Inside the shin of an electronic prosthetic knee, something has to hold the control board and the battery and keep splashes off the board. The board is 34 × 55 × 1 mm, with four 2.2 mm holes on 27 × 47 mm, and leans 5° from upright. Ahead of it is the frame's curved front wall, about 18 mm from the plane of the board's cover at the top and 13 mm at the bottom. The lithium cell, 9 × 25 × 43 mm and 18 g, stands upright above the board with a sealed case over it; a coin motor and a flat capacitor share its place. The knee's head turns behind the cell's upper half, and with the leg straight it comes within 2 mm of the cell's back. Leads enter above and below the board in bundles up to 20 mm wide. It sees walking shocks, and the wearer's other leg is next to the cell. We need 1,500 a year.

One moulding can do both jobs: a fence round the board and a shelf for the cell. PC-ABS in its V0 grade suits a part that touches a lithium cell. The fence has 1.7 mm walls at its rim and leaves 0.6 mm round the board. Its front edge follows the frame's curved wall, so it can be bonded there and the frame closes the box.

Four bosses carry the board and take thread-forming screws through the cover. A 1.5 mm rib ties each boss to the fence. The shelf is 28 mm wide and 1.5 mm thick and stands upright although the board leans, with the cell in front and the small parts behind. It leaves only 0.5 mm to the knee's head, so it can't grow thicker toward the rear, and the small parts sit lower down. Notches 21 mm wide at the top and bottom let the leads through and are filled with sealant afterwards. Fence, ribs and bosses have draft so that the piece leaves the mould.

CAD program (CadQuery, mm):

```python
"""Carrier. A fence with four bosses, bonded to the frame's front wall, and a shelf for the cell and its case. z counts from the outer face of the lid (the board's cover) and points to the heel; x runs across the leg, and y up the board from the fence's upper edge.
The frame's and the shelf's sizes count from the knee axis, with +x to the heel and z up."""

import math
import cadquery as cq


def sin(degrees):
    return math.sin(math.radians(degrees))


def cos(degrees):
    return math.cos(math.radians(degrees))


def tan(degrees):
    return math.tan(math.radians(degrees))


FRAME_TOP = 16.5
FRAME_ROWS = [(-213, 21, -20.4, 23, 2, 3.1), (-203, 21.2, -21, 23.2, 2, 3.2), (-190, 22, -22.3, 23.3, 2.1, 2.6), (-175, 24.8, -23.8, 25.3, 2.2, 2.3),
              (-160, 27.6, -25.7, 31.7, 2.3, 2.6), (-146, 29.6, -27.6, 38.3, 2.3, 2.7), (-128, 30.8, -29.5, 44.4, 2.3, 2.7), (-108, 31.2, -31.4, 46.5, 2.3, 2.7),
              (-88, 30.6, -33.3, 46.6, 2.3, 2.8), (-70, 29.6, -36, 46.8, 2.4, 3), (-45, 29, -41.3, 47, 2.5, 3.2), (-24, 29.4, -45, 47.2, 2.6, 3.4),
              (-6, 30.1, -46.3, 47.4, 2.7, 3.5), (8, 30.2, -45.9, 47.6, 2.7, 3.5), (21, 29.8, -45, 47.8, 2.7, 3.5)]
FRAME_WALL = 2.3
TUBE_STOP = -181
ROOM_ROWS = [(TUBE_STOP + 2, 17, -17, 17, 2, 2),
             *((z + 5 * (z > FRAME_TOP), half - FRAME_WALL, front + FRAME_WALL, rear - FRAME_WALL, *fullness) for z, half, front, rear, *fullness in FRAME_ROWS if z > TUBE_STOP + 10)]
CARRIER_AT, CARRIER_TILT = (-22.8, 0, -35), 5  # the middle of the lid's upper edge, from the knee axis, and the board's lean
BOARD_WIDTH = 34
BOARD_LENGTH = 55
BOARD_THICK = 1
BOARD_GAP = 0.6
BOARD_HOLES = [(y, z) for y in (-13.5, 13.5) for z in (-23.5, 23.5)]
FENCE_WALL = 1.7
LID_THICK = 1.5
LID_SPACER = 1.2
BOSS_D = 5.4
GASKET_SQUEEZED = 0.7
BOARD_MIDDLE = -(BOARD_LENGTH / 2 + BOARD_GAP + FENCE_WALL)
SHELF_FACE, SHELF_THICK, SHELF_HALF, SHELF_TOP = -28.2, 1.5, 14, 16.3


def section(z, half, front, rear, n_front, n_rear, slope):
    """The outline at height z: half the width, front to rear deep. n: 2 an ellipse, 6 nearly square. Both halves lean in by slope."""
    edges = []
    for high, power in ((rear, n_rear), (front, n_front)):
        lean = min(slope * abs(high), 0.6 * half)
        turns = [k * math.pi / 400 for k in range(401)]
        rise = [abs(math.sin(t)) ** (2 / power) if 0 < k < 400 else 0 for k, t in enumerate(turns)]
        fine = [cq.Vector(high * r, -(half - lean * r) * math.copysign(abs(math.cos(t)) ** (2 / power), math.cos(t)), z) for t, r in zip(turns, rise)]
        run = [0]
        for a, b in zip(fine, fine[1:]):
            run.append(run[-1] + (b - a).Length)
        points = [fine[0]]
        for k in range(1, 12):
            s = run[-1] * k / 12
            i = next(i for i in range(400) if run[i + 1] > s)
            points.append(fine[i] + (fine[i + 1] - fine[i]) * ((s - run[i]) / (run[i + 1] - run[i])))
        points.append(fine[-1])
        ways = [cq.Vector(way * high, lean, 0).normalized() * (run[-1] / 12) for way in (1, -1)]
        edges.append(cq.Edge.makeSpline(points, tangents=ways, parameters=list(range(13)), scale=False))
    return cq.Wire.assembleEdges(edges)


def even(rows, count):
    """Rows at even steps, on curves that pass through the given ones and never overshoot them."""
    steps = [math.hypot(b[0] - a[0], max(abs(v - u) for u, v in zip(a[1:4], b[1:4]))) for a, b in zip(rows, rows[1:])]
    rates = [[(v - u) / h for u, v in zip(a, b)] for a, b, h in zip(rows, rows[1:], steps)]
    slopes = [rates[0], *([2 * p * q / (p + q) if p * q > 0 else 0 for p, q in zip(a, b)] for a, b in zip(rates, rates[1:])), rates[-1]]
    out = []
    for i in range(count):
        s, k = i * sum(steps) / (count - 1), 0
        while k < len(steps) - 1 and s > steps[k]:
            s, k = s - steps[k], k + 1
        t, h = s / steps[k], steps[k]
        out.append([(1 + 2 * t) * (1 - t) ** 2 * a + t * (1 - t) ** 2 * h * p + t * t * (3 - 2 * t) * b + t * t * (t - 1) * h * q
                    for a, b, p, q in zip(rows[k], rows[k + 1], slopes[k], slopes[k + 1])])
    return out


def upright(rows, draft=1.0, count=18):
    """A smooth solid along z through rows (height, half width, front, rear, fullness of the front and of the rear)."""
    return cq.Solid.makeLoft([section(*row, tan(draft)) for row in even(rows, count)])


def rounded(width, length, radius):
    return cq.Sketch().rect(width, length).vertices().fillet(radius)


CARRIER = cq.Location(cq.Plane(origin=CARRIER_AT, xDir=(0, 1, 0), normal=(cos(CARRIER_TILT), 0, sin(CARRIER_TILT))))

FENCE_HALF = BOARD_WIDTH / 2 + BOARD_GAP + FENCE_WALL
BOARD_FRONT = -(LID_THICK + LID_SPACER + BOARD_THICK)
BOSSES = [(x, BOARD_MIDDLE + y) for x, y in BOARD_HOLES]
FENCE_TOP = -LID_THICK - GASKET_SQUEEZED
CABLE_WAY = [(-10.5, -7), (10.5, -7), (11.5, -25), (-11.5, -25)]

# fence
fence = cq.Workplane("XY", origin=(0, BOARD_MIDDLE, FENCE_TOP))
carrier = fence.placeSketch(rounded(2 * FENCE_HALF, -2 * BOARD_MIDDLE, 3)).extrude(-20, taper=0.6)
carrier = carrier.cut(
    cq.Workplane("XY", origin=(0, BOARD_MIDDLE, FENCE_TOP))
    .placeSketch(rounded(BOARD_WIDTH + 2 * BOARD_GAP, BOARD_LENGTH + 2 * BOARD_GAP, 1.3))
    .extrude(-20, taper=-0.6)
)

# bosses, each with a rib to the fence
down = cq.Vector(0, 0, -1)
for x, y in BOSSES:
    top = cq.Vector(x, y, BOARD_FRONT)
    boss = cq.Solid.makeCone(BOSS_D / 2, BOSS_D / 2 - 0.25, 18, top, down)
    rib = cq.Workplane("XY", origin=(x + math.copysign(3.2, x), y, BOARD_FRONT)).rect(3, 1.5).extrude(-18, taper=0.6)
    hole = cq.Solid.makeCone(0.85, 1.05, 20, top, down)
    carrier = carrier.union(cq.Workplane(obj=boss)).union(rib).cut(cq.Workplane(obj=hole))

# shelf
shelf_bottom = CARRIER_AT[2] - 1.2
shelf = (
    cq.Workplane("YZ", origin=(SHELF_FACE, 0, 0))
    .moveTo(0, (shelf_bottom + SHELF_TOP) / 2)
    .rect(2 * SHELF_HALF, SHELF_TOP - shelf_bottom)
    .extrude(SHELF_THICK)
    .edges("|X and >Z")
    .fillet(3)
)
carrier = carrier.union(cq.Workplane(obj=shelf.val().moved(CARRIER.inverse)))

for y in (0, 2 * BOARD_MIDDLE):
    carrier = carrier.cut(cq.Workplane("XZ", origin=(0, y, 0)).polyline(CABLE_WAY).close().extrude(2.6, both=True))

# the frame's inner face bounds the fence and the shelf
frame_room = upright(ROOM_ROWS).moved(CARRIER.inverse)
result = carrier.intersect(cq.Workplane(obj=frame_room))
```
